A purge chamber between a support flange and a gas valve, at 150 °C and 1 bar. Datum: the flange's face.

Flange: 34.9 mm, 16 mm recess, free for 2.1 mm; two 4-40 screws at radius 13.8, reaching in 5.3 mm. A 9.52 mm shaft turns through.

Valve: face at 19.8 mm, two 4-40 threads at radius 13, 45° from the flange's. Towards you it has an 18.8 mm hub, 3.7 mm long, then 17.6 mm to 8.6 mm. Away from you, a 30.2 mm step runs 3.5 mm to a wider band. A 3.18 mm pin at 12.9 mm sweeps an 8.1 mm radius; its carrier, 5.47 mm across, must not drop out when the shaft is away.

O-rings of 1.78 mm cord: 9.25 inside on the shaft, 18.77 on the hub, 29.87 on the step. Two opposite 10-32 tube ports, square to the valve screws, 11.35 mm deep to the tube's end. 500 a year.

Nearly every surface is round and shares one axis, so the chamber is turned from 6061 bar, then drilled and ported. Aluminium keeps weight off the end of the support.

The bore comes in steps. A closed 12.4 mm groove squeezes the shaft's ring by 19%. Next is a 10.5 mm well. It leaves 12.2 mm of metal for the 11.35 mm ports, which would break into a wider bore; a 1 mm passage finishes each. At 10.7 mm it opens to 18.85 mm for the pin. That shoulder stands 0.6 mm behind the pin, so the carrier can't fall out.

At the valve end, bores of 21.5 and 33 mm hold the other two rings, and a 30.3 mm bore seats the valve's face. The valve's screws have counterbores 4.4 mm deep, so heads and sealing washers lie below the flange. Beside the inner gland their holes narrow to 3.2 mm, leaving 0.65 mm of wall. That is thin, and the drilling must be true.

The part in CadQuery (millimetres):

```python
"""Front chamber."""

import math
import cadquery as cq

INCH = 25.4
LEAD = 0.3  # lead-in chamfers and broken edges
UNC_4_40 = (2.84, INCH / 40, 2.25, 3.0)
UNF_10_32 = (4.83, INCH / 32, 4.1, 5.1)
FLANGE_RECESS_D = 16
FLANGE_SCREW_R = 13.8
FLANGE_SCREW_ANGLE = 45
CHAMBER_D = 34.9
FRONT_CHAMBER_L = 23.2
HOUSING_SCREW_R = 13
FRONT_PURGE_Z = 5.7
GLAND_EDGE = 0.15
MOUTH_D, MOUTH_L = 33, 2.2
FLOOR_D, FLOOR_DEEP = 30.3, 3.4  # takes the start of the valve's step, and seats its face
GLAND_D, GLAND_L = 21.5, 2.4  # gland of the 018 ring
SHAFT_GLAND_D, SHAFT_GLAND_Z, SHAFT_GLAND_L = 12.4, -0.4, 2.5  # groove of the 012 ring
ROOM_D, WELL_D = 18.85, 10.5
FRONT_WELL_Z, SHAFT_LAND_D = 4, 9.7
FRONT_ROOM_Z = 10.7  # just behind the stop pin, so that the driver stays in the valve when the shaft is out
CHAMBER_SPIGOT_D, CHAMBER_SPIGOT_L = FLANGE_RECESS_D - 0.05, 1.8
SCREW_GUIDE_D, SCREW_GUIDE_L, SCREW_WAY_D = 3.2, 6, 3.5  # the screws' holes: short and true beside the 018 gland, wider beyond
FRONT_SCREW_BORE, FRONT_SCREW_SEAT = 6.8, 4.4
FLANGE_TAPPED, FLANGE_DRILLED = 7.5, 9
PURGE_BORE = 1
PORT_SINK_D, PORT_TAPPED, PORT_DRILLED = 5.4, 6.6, 7.8
SEAT_D, SEAT_END_D, SEAT_ANGLE = 3.3, 2.1, 20
SEAT_SLOPE = 2 * math.tan(math.radians(SEAT_ANGLE))
SEAT_END = PORT_DRILLED + (SEAT_D - SEAT_END_D) / SEAT_SLOPE
PILOT_D, PILOT_DEEP = 1.65, 11.35


def chamfered(profile):
    """The corners (radius, z) of a turned profile given as (diameter, z) or (diameter, z, chamfer)."""
    points = [cq.Vector(p[0] / 2, p[1]) for p in profile]
    corners = []
    for k, (given, point) in enumerate(zip(profile, points)):
        if len(given) == 2:
            corners.append(point)
        else:
            corners += [point + (near - point).normalized() * given[2] for near in (points[k - 1], points[(k + 1) % len(points)])]
    return [(p.x, p.y) for p in corners]


def turned(outside, inside=None):
    """A turned piece. Both profiles run toward +z."""
    inside = inside or [(0, outside[0][1]), (0, outside[-1][1])]
    return cq.Workplane("XZ").polyline(chamfered(outside + inside[::-1])).close().revolve(360, (0, 0, 0), (0, 1, 0))


def port_cutter(bore, deep):
    """A tube port as a solid: its mouth at z = 0, its passage of that bore down to z = -deep."""
    thread, _, core, _ = UNF_10_32
    steps = [(bore, -deep), (bore, -PILOT_DEEP), (PILOT_D, -PILOT_DEEP), (PILOT_D, -SEAT_END), (SEAT_END_D, -SEAT_END), (SEAT_D, -PORT_DRILLED),
             (core, -PORT_DRILLED), (core, -PORT_TAPPED), (thread, -PORT_TAPPED), (thread, (thread - PORT_SINK_D) / 2), (PORT_SINK_D, 0)]
    return turned(steps)


def pair(radius, angle):
    """Two opposite points."""
    x, y = radius * math.cos(math.radians(angle)), radius * math.sin(math.radians(angle))
    return [(x, y), (-x, -y)]


HOUSING_SCREWS = pair(HOUSING_SCREW_R, 90)
FLANGE_SCREWS = pair(FLANGE_SCREW_R, FLANGE_SCREW_ANGLE)


def mouth_profile():
    """The end of a chamber that takes the valve, from its lip inward: glands of the 025 and 018 rings, and the pilot."""
    return [(MOUTH_D, 0, GLAND_EDGE), (MOUTH_D, MOUTH_L), (FLOOR_D, MOUTH_L), (FLOOR_D, FLOOR_DEEP),
            (GLAND_D, FLOOR_DEEP, GLAND_EDGE), (GLAND_D, FLOOR_DEEP + GLAND_L), (ROOM_D, FLOOR_DEEP + GLAND_L, LEAD)]


def front_chamber_profile():
    nose, groove_end = -CHAMBER_SPIGOT_L, SHAFT_GLAND_Z + SHAFT_GLAND_L
    return ([(CHAMBER_SPIGOT_D, nose, LEAD), (CHAMBER_SPIGOT_D, 0), (CHAMBER_D, 0, LEAD), (CHAMBER_D, FRONT_CHAMBER_L, 0.2)],
            [(SHAFT_LAND_D, nose, LEAD), (SHAFT_LAND_D, SHAFT_GLAND_Z), (SHAFT_GLAND_D, SHAFT_GLAND_Z), (SHAFT_GLAND_D, groove_end), (SHAFT_LAND_D, groove_end),
             (SHAFT_LAND_D, FRONT_WELL_Z), (WELL_D, FRONT_WELL_Z), (WELL_D, FRONT_ROOM_Z), (ROOM_D, FRONT_ROOM_Z),
             *[(d, FRONT_CHAMBER_L - z, *edge) for d, z, *edge in reversed(mouth_profile())]])


chamber = (
    turned(*front_chamber_profile())
    .copyWorkplane(cq.Workplane("XY"))
    .pushPoints(HOUSING_SCREWS).circle(SCREW_GUIDE_D / 2).cutBlind(FRONT_CHAMBER_L)
    .pushPoints(HOUSING_SCREWS).circle(SCREW_WAY_D / 2).cutBlind(FRONT_CHAMBER_L - FLOOR_DEEP - SCREW_GUIDE_L)
    .pushPoints(HOUSING_SCREWS).circle(FRONT_SCREW_BORE / 2).cutBlind(FRONT_SCREW_SEAT)
    .pushPoints(FLANGE_SCREWS).circle(UNC_4_40[2] / 2).cutBlind(FLANGE_DRILLED)
    .pushPoints(FLANGE_SCREWS).circle(UNC_4_40[0] / 2).cutBlind(FLANGE_TAPPED)
)

# the two tube ports
port = port_cutter(PURGE_BORE, CHAMBER_D / 2).rotate((0, 0, 0), (0, 1, 0), 90).translate((CHAMBER_D / 2, 0, FRONT_PURGE_Z))
chamber = chamber.cut(port).cut(port.rotate((0, 0, 0), (0, 0, 1), 180))

result = chamber
```
